The back of our robot's elbow is open, and a coil of harness winds and unwinds there as the forearm rolls. Design the cover, one per arm, 1,500 a year.

The datum is the forearm's axis on the flat rear seat. The seat's outline is 116 mm wide at the middle. It reaches 61 mm up, where it narrows to 46 mm, and 75 mm down, where it is 84 mm wide. M4 threads are at 45 mm either side, 41 up, and at 35 mm either side, 67 down. The coil reaches 29 mm behind the seat, between 25 mm below the axis and 15 mm above it, and less further out. The motor that rolls the forearm reaches 12 mm behind the seat, with a round end 30 mm across, centred 48.5 mm below the axis.

The elbow swings about a cross axis 53 mm in front of the seat, at datum height. Everything must stay within 110 mm of that axis and within a 120 mm wide fork. Wiring inside: V-0 material.

The harness sets the depth and the swing sets the shape. The cover is 33 mm deep with a 2.5 mm wall, so there is 30.5 mm inside for a coil that needs 29.

That full depth is kept only from 25 mm below the axis to 18 mm above. From there the back slopes to about 6 mm at the top edge and 9 mm at the bottom. The farthest corner is then about 97 mm from the swing axis, inside the 110 allowed. The lower slope clears the motor's end by 1.8 mm. The sides follow the casting's outline, and bevel inward from about 22 mm depth.

It is injection moulded in ABS V0. The walls have 2° of draft toward the back, and inside corners are rounded by half the wall.

The four M4 screws sit in pockets with 3 mm floors. Each pocket runs out through the nearest corner of the cover, so a key reaches the head straight from behind and the mould needs no slides.

The part in build123d (millimetres):

```python
"""Head cover: its rim lies on the seat at z = 0, with y up the elbow and z to the rear."""

from collections import defaultdict
from math import acos, degrees, radians, tan
from build123d import *

COVER_WALL = 2.5
WELL_DRAFT = 2
EDGE_GATE = (7, 1.2)  # width and height of a land for an edge gate, which this cover does without
CLEARANCE = {3: 3.4, 4: 4.5, 5: 5.5, 6: 6.6, 8: 9, 10: 11}
HEAD = {3: 5.5, 4: 7, 5: 8.5, 6: 10, 8: 13, 10: 16}  # ISO 4762
ELBOW_SEAM = 53
ELBOW_REAR = 86
ELBOW_TOP = 61.5
ELBOW_KEEL = -76
ELBOW_SECTION = [(0, ELBOW_KEEL, 0), (42, -75, 7), (44, -48, 4), (55, -40, 7), (58, -22, 30), (58, 12, 30), (53, 47, 8), (23, 61, 10), (0, ELBOW_TOP, 0)]
HEAD_SIDE, HEAD_BEVEL = [(-77, 7, 0), (-55, 24, 10), (-25, 33, 6), (18, 33, 6), (64, 4, 0)], (42, 60, 20)
HEAD_SCREWS = [(45, 41, 40), (-45, 41, 140), (35, -67, -45), (-35, -67, -135)]
Z = Vector(0, 0, 1)
CUT, KEEP = Mode.SUBTRACT, Mode.INTERSECT


def symmetric(half):
    """The corners of a whole outline from those of its right half."""
    return half + [(-x, y, r) for x, y, r in reversed(half) if x]


def wrap(circles, inset=0):
    """Tangent lines and arcs, anticlockwise round circles (x, y, r); a negative radius is a hollow."""
    rounds = [(Vector(x, y), r - inset) for x, y, r in circles]
    spans = []
    for (a, ra), (b, rb) in zip(rounds, rounds[1:] + rounds[:1]):
        out = (b - a).normalized().rotate(Axis.Z, -degrees(acos((ra - rb) / (b - a).length)))
        spans.append((a + out * ra, b + out * rb))
    with BuildSketch() as sketch:
        with BuildLine():
            for (start, end), (following, _) in zip(spans, spans[1:] + spans[:1]):
                Line(start, end)
                if (following - end).length > 1e-6:
                    TangentArc(end, following, tangent=end - start)
        make_face()
    return sketch.sketch


def outline(corners, inset=0):
    """A polygon with rounded corners (x, y, r), anticlockwise."""
    points, circles = [Vector(x, y) for x, y, _ in corners], []
    for k, (_, _, r) in enumerate(corners):
        before = Z.cross((points[k] - points[k - 1]).normalized())
        after = Z.cross((points[(k + 1) % len(points)] - points[k]).normalized())
        hand = 1 if before.cross(after).Z > 0 else -1
        radius = hand * max(r - hand * inset, 1) if r else 0
        centre = points[k] + (before + after) * ((inset + radius) / (1 + before.dot(after)))
        circles.append((centre.X, centre.Y, radius))
    return wrap(circles)


def discs(d, points=((0, 0),)):
    with BuildSketch() as sketch:
        with Locations(*[p[:2] for p in points]):
            Circle(d / 2)
    return sketch.sketch


def oblong(x, y, wide, high, r=0):
    return outline([(x + i * wide / 2, y + j * high / 2, r) for i, j in ((-1, -1), (1, -1), (1, 1), (-1, 1))])


def between(x0, x1, y0, y1, r=0):
    return oblong((x0 + x1) / 2, (y0 + y1) / 2, abs(x1 - x0), abs(y1 - y0), r)


def tongues(screws, r, reach=14):
    """A round-ended tongue from each screw (x, y, heading) out through the nearest wall."""
    with BuildSketch() as sketch:
        for x, y, heading in screws:
            with Locations(Pos(x, y) * Rot(Z=heading) * Pos(reach / 2, 0)):
                SlotCenterToCenter(reach, 2 * r)
    return sketch.sketch


def prism(sketch, plane, start, end, draft=0, mode=Mode.ADD):
    """Extrudes a sketch along a plane's normal; with draft it narrows toward the end."""
    solid = extrude(sketch, abs(end - start), dir=Z, taper=draft, mode=Mode.PRIVATE)
    add(plane.offset(start) * (solid if end > start else solid.mirror(Plane.XY)), mode=mode)


def across(sketch, y0, y1, draft=0, mode=Mode.ADD):
    """Extrudes a side view from y0 to y1."""
    prism(sketch, Plane.XZ, -y0, -y1, draft, mode)


def creases(body):
    """The edges above the rim at which two faces meet at an angle."""
    normals = defaultdict(list)
    for face in body.faces():
        for edge in face.edges():
            normals[edge].append(face.normal_at(edge @ 0.5))
    return [edge for edge, ways in normals.items() if (edge @ 0.5).Z > 0.01 and ways[0].get_angle(ways[-1]) > 20]


def moulded_cover(skin, screws, m, wall, height, blend_bosses=True, gate_land=False):
    """A shell of even wall with a pocket for each screw, its inside corners rounded by half the wall; skin(inset) is its outer or inner body."""
    pocket_r = HEAD[m] / 2 + 0.7 + height * tan(radians(WELL_DRAFT))
    with BuildPart() as room:
        add(skin(wall))
        if not blend_bosses:
            fillet(creases(room), wall / 2)
        prism(tongues(screws, pocket_r + wall - 0.5, 30), Plane.XY, height, 0, WELL_DRAFT, CUT)
        add(room.solids().sort_by(SortBy.VOLUME)[-1], mode=Mode.REPLACE)
        if blend_bosses:
            fillet(creases(room), wall / 2)
    with BuildPart() as cover:
        add(skin(0))
        add(room.part, mode=CUT)
        prism(tongues(screws, pocket_r, 30), Plane.XY, height, m - 1, WELL_DRAFT, CUT)
        prism(discs(CLEARANCE[m], screws), Plane.XY, 0, m, mode=CUT)
        if gate_land:
            edge, (wide, high) = cover.part.bounding_box().min.Y, EDGE_GATE
            prism(between(-wide / 2, wide / 2, round(edge - 0.05, 2), round(edge + wall / 2, 1)), Plane.XY, 0, high)
    return cover.part


height = ELBOW_REAR - ELBOW_SEAM

def skin(inset):
    with BuildPart() as body:
        prism(outline(symmetric(ELBOW_SECTION[1:-1]), inset), Plane.XY, 0, height + 1, WELL_DRAFT)
        prism(outline([(HEAD_SIDE[0][0], -10, 0), (HEAD_SIDE[-1][0], -10, 0), *reversed(HEAD_SIDE)], inset), Plane.YZ, -70, 70, mode=KEEP)
        across(outline(symmetric([(HEAD_BEVEL[1], -10, 0), (*HEAD_BEVEL[1:], 0), (HEAD_BEVEL[0] - 3, height + 2, 0)]), inset), -90, 90, mode=KEEP)
    return body.part

result = moulded_cover(skin, HEAD_SCREWS, 4, COVER_WALL, height)
```
